Two ball bearings that carry a lift's screw must be clamped in their plate by the outer rings. Datum: the plate's recessed floor, on the screw's axis.

- Upper bearing: 22 mm outside, top 1.5 mm above the floor, or up to 0.5 mm lower. Only the ring outside 18 mm may be touched.
- Plate: M3 threads 8.5 mm deep at x ±11, y ±8.5.
- A turning collar, 12 mm across, stands from 1.5 to 4.5 mm. Above it a lock nut, 17 mm across, reaches to 11 mm. Dirt must be kept from the bearing.
- A straight 2.5 mm hex driver, up to 4 mm thick, must pass down at x ±7.25, y ±12.56.
- A housing leaves 29 × 26 mm, corners R4.5, and 10 mm of height, screw heads included.
- Thrust on the rings: up to 540 N.
- Needed: 300 a year.

The piece must press on the ring and never on the plate. A step 22.1 mm wide and 0.8 mm deep sits over the bearing and leaves a 0.7 mm gap to the floor, so it still clamps a pair that is 0.5 mm low.

Inside, a 12.5 mm throat leaves 0.25 mm round the collar as a gap seal. Above it a well, 18 mm wide and 2.2 mm deep, makes room for the lock nut.

The M3 screws get only 0.5 N m, about 830 N each, or 3,300 N against 540. They bend the piece between ring and screws; I estimate up to 250 MPa, still to be tested. That is too close to yield for aluminium, so it is C45, nickel plated.

The outline is 28 × 25 × 5.5 mm, milled from flat bar. The driver's paths fall on its edge as notches and are drilled before the outline is cut.

CAD program (FreeCAD, mm):

```python
"""Bearing retainer. z = 0 is its underside, 0.7 mm above the plate's recessed floor."""

import math
import FreeCAD as App
import Part
from FreeCAD import Vector

CLEAR = {3: 3.4, 4: 4.5, 5: 5.5, 6: 6.6}
MOUTH = 0.3  # chamfer at the mouth of the step
EDGE = 0.3  # broken edges
TOP_T = 16
DRIVER_HOLE = 4.2  # over each screw of the lift's ball nut, through top plate and retainer, for a straight 2.5 mm hex driver
BEARING_OD = 22
BEARING_W = 7
RELIEF_D, RELIEF_DEEP = 18, 0.5  # lip and retainer bear on the outer rings only
LIP_T = 2
SEAT_DEEP = 1.5  # recess that centres the housing
SEAT_Z = TOP_T - SEAT_DEEP
RETAINER_L, RETAINER_W, RETAINER_T, RETAINER_R = 28, 25, 5.5, 4
RETAINER_BORE, RETAINER_WELL = 12.5, 2.2  # a gap seal round the collar, under a well for the lock nut
RETAINER_GAP = 0.7  # the retainer still bears on the rings when the matched pair is 0.5 under width
RETAINER_PILOT, RETAINER_STEP = BEARING_OD + 0.1, LIP_T + 2 * BEARING_W - SEAT_Z - RETAINER_GAP
RETAINER_HOLES = [(x * 11, y * 8.5) for x in (-1, 1) for y in (-1, 1)]
NUT_PCD, NUT_HOLE_ANGLE = 29, 30
NUT_HOLES = [(x * NUT_PCD / 2 * math.sin(math.radians(NUT_HOLE_ANGLE)), y * NUT_PCD / 2 * math.cos(math.radians(NUT_HOLE_ANGLE))) for x in (-1, 1) for y in (-1, 1)]


def lead_in_hole(d, depth, lead=MOUTH):
    """A flat-bottomed or through hole from z = 0 down, with a chamfered mouth."""
    mouth = Part.makeCone(d / 2, d / 2 + lead, lead, Vector(0, 0, -lead))
    return mouth.fuse(Part.makeCylinder(d / 2, depth - lead, Vector(0, 0, -depth)))


def rim_edges(body):
    """The outer edges of the two end faces along z."""
    return [e for e in body.Edges if abs(e.CenterOfMass.z - RETAINER_T / 2) > RETAINER_T / 2 - 1e-4]


retainer = Part.makeBox(RETAINER_L, RETAINER_W, RETAINER_T, Vector(-RETAINER_L / 2, -RETAINER_W / 2, 0))
retainer = retainer.makeFillet(RETAINER_R, [e for e in retainer.Edges if e.BoundBox.ZLength > RETAINER_T / 2])
retainer = retainer.makeChamfer(EDGE, rim_edges(retainer))
retainer = retainer.cut(Part.makeCylinder(RETAINER_BORE / 2, RETAINER_T + 2, Vector(0, 0, -1)))
retainer = retainer.cut(lead_in_hole(RETAINER_PILOT, RETAINER_STEP).rotated(Vector(0, 0, 0), Vector(1, 0, 0), 180))
retainer = retainer.cut(Part.makeCylinder(RELIEF_D / 2, RETAINER_STEP + RELIEF_DEEP))
retainer = retainer.cut(Part.makeCylinder(RELIEF_D / 2, RETAINER_WELL + 1, Vector(0, 0, RETAINER_T - RETAINER_WELL)))
for x, y in RETAINER_HOLES:
    retainer = retainer.cut(Part.makeCylinder(CLEAR[3] / 2, RETAINER_T + 2, Vector(x, y, -1)))
for x, y in NUT_HOLES:
    retainer = retainer.cut(Part.makeCylinder(DRIVER_HOLE / 2, RETAINER_T + 2, Vector(x, y, -1)))

result = retainer
Part.show(result)
```
